- Main fore-and-aft member on each side of a 5 t battery cart; it takes the deck load to the wheels.
- Datum: underside of the deck, at mid-length of the cart.
- Above: the deck plate. At both ends: edge members 90 mm deep, 1,910 mm apart.
- Below: two 300 mm square wheel plates, centred 650 mm before and behind the middle. Their top faces lie 160 mm under the deck. The front one carries a caster, whose wheels stand up to 100 mm before or behind the plate's middle.
- Inner side: cross members meet it at ±325 and ±650 mm. Those at ±325 each bring down up to 13.3 kN.
- Outer side: 8 mm plates over each wheel plate must join it.
- Charging gas gathers under the deck between the ±325 mm members and must get out sideways through this part.
- Indoor use, 120 a year.

The load is plain bending between two wheels, so a standard section does the job: cold-formed S235 channel, 160 x 65 x 8, sawn to 1,910 mm. Its 160 mm height fills the space between deck and wheel plates without packing.

The web faces inward, which gives the cross members a flat face to butt against. The open side faces outward and takes the plates over the wheels.

The moment is greatest when the cart backs up, as the front caster then stands 750 mm from the middle. It bears 2 x 13.3 kN x 650 / 1,400 = 12.35 kN, and the moment between the inner cross members reaches 12.35 kN x 425 mm = 5.2 kN m. Four 40 mm holes vent the gas there, at ±80 and ±240 mm. They sit 32 mm above mid-height, because the gas collects under the deck. Through a hole, with the channel's rounded corners (R12 inside) counted, the stress is about 65 MPa, far below the 235 MPa yield.

Sawing and drilling need no tooling, which suits 120 beams a year.

CAD program (build123d, mm):

```python
"""Long beam. The origin is at mid-length and mid-height of the web's inner face, 80 mm under the deck's underside.

x points up, y outward and z along the cart. The channel's R12 inside corners are drawn square.
"""

from build123d import *

DECK = 2000
BAND_W = 45
BEAM_H = 160
BEAM_W = 65
BEAM_T = 8
BEAM_VENT = 40
GAS_PITCH = 80
CUT = Mode.SUBTRACT
ON_BASE = (Align.CENTER, Align.MIN)


def cross_boss(d, y0, y1, at, mode=Mode.ADD):
    """Cylinders along y, at places (x, z)."""
    with Locations(*[(x, (y0 + y1) / 2, z) for x, z in at]):
        Cylinder(d / 2, abs(y1 - y0), rotation=(90, 0, 0), mode=mode)


def cross_hole(d, y0, y1, at):
    cross_boss(d, y0, y1, at, CUT)


def channel(height, width, wall, length):
    """A channel along z, its back on y = 0 and its toes toward +y."""
    with BuildSketch() as section:
        Rectangle(height, width, align=ON_BASE)
        with Locations((0, wall)):
            Rectangle(height - 2 * wall, width, align=ON_BASE, mode=CUT)
    extrude(section.sketch, length / 2, both=True)


BEAM_VENTS = [(BEAM_H / 5, k * GAS_PITCH) for k in (-3, -1, 1, 3)]

with BuildPart() as part:
    channel(BEAM_H, BEAM_W, BEAM_T, DECK - 2 * BAND_W)
    cross_hole(BEAM_VENT, 0, BEAM_T, BEAM_VENTS)

result = part.part
```
